- Closes the top of a lathe's left pedestal and carries the headstock end of the bed.
- Datum: x from the pedestal's left side, y from the bed's centreline, front negative.
- Below: 4 mm sheet walls, outside 420 wide, from y = -200 to 195. Their front right and rear left corners are bends of 8 mm outside radius; the other two are square.
- Above: a 3 mm pan, then the bed's foot. Four M12 bolts come down at x = 135 and 392, y = ±92, and reach 17 mm below the pan.
- A 14 × 5 mm brake link passes upright at (67.5, 6) and sways slightly.
- Wires from push buttons at x = 88 to 292 turn in over the front edge. The pan's front is at y = -173.
- Load: 4 kN down, shared by the bolt places.
- Coolant mist; 300 a year.

The bed needs a flat seat with threads in it, so this is one 12 mm S235 plate, laser-cut, tapped and powder coated with the welded pedestal. Twelve millimetres gives each M12 bolt a full diameter of thread, and the bolt still comes through.

The outline follows the walls: two corners have an 8 mm radius over the bends, and two stay square. A 260 × 37 mm notch in the front edge lets the button wires in, and ends 10 mm behind the pan's front. A 32 mm hole clears the link as it sways.

A 260 × 120 mm window takes out 2.9 kg. The weakest section runs through the window and the link hole, where 128 mm of width is left. With 2 kN on each bolt row, 106 mm from the wall, the stress is 2,000 × 106 / (128 × 12² / 6) = 69 MPa, well below the steel's 235.

The part in CadQuery (millimetres):

```python
"""Left pedestal top."""

import cadquery as cq


def grid(us, vs):
    return [(u, v) for u in us for v in vs]


LEFT_W = 420
PED_FRONT = -200
PED_BACK = 195
PED_T = 4
TOP_T = 12
LEFT_BOLTS = grid((135, 392), (-92, 92))
DRAIN_D = 32
PAN_FRONT = -173
PEDAL_AT = (60, 90)
LINK_R = 54
LINK_X = 65
LINK_T = 5
LINK_AT = (LINK_X + LINK_T / 2, PEDAL_AT[0] - LINK_R)
BUTTON_SPAN = (60, 320)


def slab(u0, u1, v0, v1):
    return (
        cq.Workplane("XY")
        .box(u1 - u0, v1 - v0, TOP_T, centered=False)
        .translate((u0, v0, 0))
    )


window = slab(100, LEFT_W - 60, -60, 60).edges("|Z").fillet(20)
buttons = slab(*BUTTON_SPAN, PED_FRONT - 10, PAN_FRONT + 10).edges("|Z").fillet(6)

result = (
    slab(0, LEFT_W, PED_FRONT, PED_BACK)
    .edges("(>X and <Y) or (<X and >Y)")
    .fillet(2 * PED_T)
    .cut(window)
    .cut(buttons)
    .faces(">Z")
    .workplane(origin=(0, 0, 0))
    .pushPoints(LEFT_BOLTS)
    .hole(12)
    .faces(">Z")
    .workplane(origin=(0, 0, 0))
    .pushPoints([LINK_AT])
    .hole(DRAIN_D)
)
```
